Job: hang a hydraulic valve bank, 17 kg with its pipes, under a steel shelf. One tab holds each end.

Datum: the middle of the manifold block's underside; mm rearward and up.

- The block is 71 mm deep and 75 mm high. The shelf's underside is at +83.
- Each end face has two M8 holes, 16 mm deep, at (-24, 65) and (12, 65). M8 × 20 bolts with 2 mm washers enter from outside.
- The bank slides in from the front between the tabs. A 1 mm shim takes up the gap at one end.
- Most of the weight hangs below the bolts. Allow 5 g in any direction.
- The lower part of the end faces must stay free.
- Outdoors, oily; 120 a year.

At 5 g the bank pulls with 17 × 9.81 × 5 = 830 N. Straight down that is nothing for a plate; fore and aft the bank wants to swing about the shelf. So I lay the tab lengthwise: 96 mm along the shelf and only 30 mm deep, where the swing is taken in its own plane.

It is 4.76 mm S235, laser cut. Sideways it bends flatwise, its weak way. The two tabs keep the bank level between them, so the pull acts at the bolts, 18 mm under the shelf. If one tab took all 830 N, that would be 15 Nm on 96 × 4.76² / 6 = 363 mm³, or 41 MPa against a yield of 235. With a 2 mm washer and the 1 mm shim, an M8 × 20 bolt still enters the block by 12 mm, and without the shim by 13, short of the hole's 16.

The two holes are 9 mm, which gives the bank 0.5 mm each way to settle. They lie 18 mm under the shelf, clear of bolt head and weld, and 12 mm above the lower edge. That edge is at +53, so the rest of the end face stays free. The tab is flat, so one cut part serves both ends.

CAD program (FreeCAD, mm):

```python
"""Manifold tab. x is rearward and y up, from the middle of the block's underside; the thickness is centred on z = 0."""

import FreeCAD as App
import Part
from FreeCAD import Vector

T5 = 4.76
CLEAR = {4: 4.5, 5: 5.5, 6: 6.6, 8: 9, 10: 11, 12: 13, 16: 17}  # clearance holes
MANIFOLD = (383, 71, 75)
MANIFOLD_GAP, MANIFOLD_TAB = 8, (96, 30)  # it hangs this far under the shelf, between two tabs
MANIFOLD_BOLTS = [(-24, 65), (12, 65)]

front, top = -MANIFOLD[1] / 2, MANIFOLD[2] + MANIFOLD_GAP
foot = top - MANIFOLD_TAB[1]
tab = Part.makeBox(MANIFOLD_TAB[0], MANIFOLD_TAB[1], T5, Vector(front, foot, -T5 / 2))
corners = [e for e in tab.Edges if abs(e.CenterOfMass.y - foot) < 0.01 and abs(e.CenterOfMass.z) < 0.01]
tab = tab.makeFillet(6, corners)
for x, y in MANIFOLD_BOLTS:
    tab = tab.cut(Part.makeCylinder(CLEAR[8] / 2, T5 + 2, Vector(x, y, -T5 / 2 - 1)))

result = tab
Part.show(result)
```
